Joint pin for both ends of the lift's four actuators: eight per robot, so 2,400 a year.

It passes through two steel plates, each 8 mm thick, with 27 mm between them and reamed 12 mm holes. Between the plates sits the actuator's eye, 25.5 mm wide, on a PTFE-lined sleeve of 12.05 mm bore. The plates are welded, so their outer faces may stand up to 1.5 mm further apart than drawn. Thrust is up to 6.7 kN. At one end the eye swings about 68° each time the deck rises.

The pin goes in from one side and must come out again with hand tools when an actuator is changed. No grease will be applied.

Bending rules here. With the plates' middles up to 36.5 mm apart and the thrust spread over the eye, the moment is 6.7 x (36.5/4 - 25.5/8) = 40 N m. On a pin of 11.97 mm that is 236 MPa. Shear is only 30 MPa.

42CrMo4 carries this with a good margin and can be hardened, which the unlubricated, swinging sleeve needs. The pin is turned, hardened and ground to 11.97 mm, so it slides into 12 mm holes by hand.

A head 18 mm across and 3 mm thick stops it on one side. On the other a 9 mm groove takes a spring clip, which comes off with a screwdriver. The groove begins 44.5 mm under the head: 43 mm of plates and gap, plus the 1.5 mm that welding may add. It lies outside the plates, where the pin carries no bending. A 1 mm chamfer leads the pin in.

CAD program (CadQuery, mm):

```python
"""Actuator pin."""

import cadquery as cq

ARM_T = 8
ACTUATOR_PIN = 12
FORK = 27
PIN_FLOAT = 1.5
ACTUATOR_GRIP = FORK + 2 * ARM_T

ACTUATOR_CLIP = (9, 18.5, 1.1)
ACTUATOR_REACH = ACTUATOR_GRIP + PIN_FLOAT
d = ACTUATOR_PIN
grip = ACTUATOR_REACH
clip = ACTUATOR_CLIP

r, groove, end = d / 2 - 0.015, -grip, -grip - clip[2] - 3.7
pin = (
    cq.Workplane("XZ")
    .polyline([(0, 3), (d / 2 + 2.5, 3), (d / 2 + 3, 2.5), (d / 2 + 3, 0), (r, 0), (r, groove), (clip[0] / 2, groove), (clip[0] / 2, groove - clip[2] - 0.05),
               (r, groove - clip[2] - 0.05), (r, end + 1), (r - 1, end), (0, end)])
    .close()
    .revolve(360, (0, 0, 0), (0, 1, 0))
)

result = pin
```
